Design the inner half of a telescopic drive shaft for a robot's tool. It hangs between two universal joints whose centres move from 575 to 1,030 mm apart.

At the lower joint, the yoke ends 40 mm from the joint's centre. It has a 10 mm bore, 17 mm deep, and a 4 mm cross hole 9 mm from its end face. The upper half is a tube with a 26 mm bore, free inside from 48 mm below the upper joint's centre. A plastic bush sits in the tube's mouth, from 458 to 531 mm below that centre; its bore will be cut to match your bar.

Torque: 4.8 Nm running, 10 Nm peak, reversing, while it slides at every pick. Open food below, wet cleaning every night, 40 pieces a year.

Length comes first. With the joints closest, 575 - 40 - 48 leaves 487 mm, so the sliding part is 485 mm. Fully stretched, its end is still 26 mm inside the bush.

Torque must pass while it slides, so the section can't be round. Hexagon bar comes ready-made and needs no keyway that would trap food. I saw it from 9/16 inch stainless 304 and grind the six flats to 14 mm, because the bush wears on whatever roughness is left. At 10 Nm it twists by about 0.8°.

The lower end is turned to a stub, 9.97 mm across and 16 mm long, for the yoke's bore. A 4 mm hole 9 mm from the shoulder takes the cross pin, which sees about 80 MPa in shear at the peak.

The top end runs inside the bush at full stretch. A 45° lead-in down to 13 mm keeps it from cutting the plastic on its way back.

The part in build123d (millimetres):

```python
"""Slide bar, drawn upside down: z = 0 is the shoulder that meets the lower yoke, 40 mm from that joint's centre. The stub points up from it, and the sliding part hangs down."""

from build123d import *

CUT = Mode.SUBTRACT
LEAD = 0.5  # lead-in chamfer
YOKE_PIN = 9
YOKE_PIN_D = 4
STUB_D = 10
STUB_L = 16
BAR_AF = 14
BAR_L = 485
BAR_TIP, BAR_NOSE = 13, 2


def profile(points, plane=Plane.XY):
    """A closed outline; a point's third number rounds that corner."""
    if sum(a[0] * b[1] - a[1] * b[0] for a, b in zip(points, points[1:] + points[:1])) < 0:
        points = points[::-1]
    with BuildSketch(plane) as outline:
        Polygon(*[p[:2] for p in points], align=None)
        for p in points:
            if len(p) > 2:
                fillet(outline.vertices().sort_by_distance((p[0], p[1], 0))[0], p[2])
    return outline.sketch


def hexagon(across_flats, plane=Plane.XY):
    with BuildSketch(plane) as section:
        RegularPolygon(across_flats / 2, 6, major_radius=False)
    return section.sketch


def holes(points, d, plane=Plane.XY, reach=1000):
    """Through holes square to a plane."""
    with Locations(plane), Locations(*points):
        Cylinder(d / 2, 2 * reach, mode=CUT)


def turned(rows, mode=Mode.ADD):
    revolve(profile(rows, Plane.XZ), Axis.Z, mode=mode)


def stub_rows(root):
    """A shaft end that goes into a universal joint, from its root up."""
    r, end = STUB_D / 2 - 0.015, root + STUB_L
    return [(r, end - LEAD), (r - LEAD, end), (0, end)]


def cross_hole(z):
    holes([(0, z)], YOKE_PIN_D, Plane.YZ)


stub, tip = stub_rows(0), BAR_TIP / 2
with BuildPart() as p:
    extrude(hexagon(BAR_AF), -BAR_L)
    turned([(tip, -BAR_L), (tip + BAR_NOSE, -BAR_L), (tip + BAR_NOSE, BAR_NOSE - BAR_L)], CUT)
    turned([(0, 0), (stub[0][0], 0), *stub])
    cross_hole(YOKE_PIN)

result = p.part
```
